The housing of a food cutter needs a removable back that carries the switchgear and lets in cooling air. Datum: the middle of the housing's opening, seen from inside, x to the right, y up.

The opening is 213 × 133 mm, in a flat back that reaches to x = ±122 and from y = -84 to 82. M4 nuts sit at (±113.5, ±73.5), (±113.5, 0) and (0, -73.5), with a soft seal between.

To carry inside: a contactor at (-82.5, 21) and a power supply at (82.5, 34), each 45 mm wide, 250 g together. To pass through: an M10 reset button at (-62, -48), an M16 cable gland at (-30, -52), an M5 earth stud at (5, -52).

A splash guard outside covers x = ±92, y = -34 to 76. Air: 0.019 m³/s at no more than 4 m/s. Nothing of 12.5 mm may enter. Splashed daily; 2,000 a year.

One flat plate does it: 304, 1.5 mm, laser cut and polished, 238 × 158 mm with 5.5 mm corners. It overlaps the opening by 12.5 mm all round, which leaves room for a seal and for seven 4.5 mm screw holes at its rim.

At 4 m/s the air needs 0.019 / 4 = 4,750 mm². Ten upright slots of 8 × 64 mm give 4,980. At 11 mm pitch they reach x = ±53.5 and so fit between the two devices, which begin at ±60. They run from y = 0 to 64, all under the guard, and 8 mm keeps out a 12.5 mm object.

The reset button, gland and earth stud get 10.5, 16.5 and 5.5 mm holes in a row below the guard, where they can be reached. The contactor and supply get no holes: they sit on welded studs, so no screw lets water in.

The part in OpenSCAD (millimetres):

```openscad
/*
Back panel. Carries the switchgear and the cord, and comes off to open the housing.

The origin is the middle of the opening, on the panel's inner face; x is the brief's, but y points down, and z points out of the housing.
PANEL_Z, INLET_Z and the second figures of OVERLOAD, GLAND and EARTH are heights above the housing's foot, which is the brief's y = -84.
*/

$fn = 96;

SHEET = 1.5;
PANEL = [238, 158];
PANEL_Z = 84;
SCREW_EDGE = 5.5;
RIM_HOLE = 4.5;
INLET_W = 8;
INLET_L = 64;
INLET_PITCH = 11;
INLETS = 10;
INLET_Z = 116;
OVERLOAD = [-62, 36];
GLAND = [-30, 32];
EARTH = [5, 32];

// In a cover's corners, and in the middle of these edges.
function rim_screws(size, middles) =
    [for (m = concat([[-1, -1], [1, -1], [1, 1], [-1, 1]], middles))
        [m[0] * (size[0] / 2 - SCREW_EDGE), m[1] * (size[1] / 2 - SCREW_EDGE)]];

PANEL_SCREWS = rim_screws(PANEL, [[-1, 0], [1, 0], [0, 1]]);

module cover(size, screws) {
    difference() {
        offset(r = SCREW_EDGE)
            square([size[0] - 2 * SCREW_EDGE, size[1] - 2 * SCREW_EDGE], center = true);
        for (p = screws)
            translate(p) circle(d = RIM_HOLE);
    }
}

module inlet() {
    hull()
        for (k = [-1, 1])
            translate([0, k * (INLET_L - INLET_W) / 2]) circle(d = INLET_W);
}

linear_extrude(height = SHEET)
    difference() {
        cover(PANEL, PANEL_SCREWS);

        for (h = [[10.5, OVERLOAD], [16.5, GLAND], [5.5, EARTH]])
            translate([h[1][0], PANEL_Z - h[1][1]]) circle(d = h[0]);

        for (i = [0 : INLETS - 1])
            translate([(i - (INLETS - 1) / 2) * INLET_PITCH, PANEL_Z - INLET_Z]) inlet();
    }
```
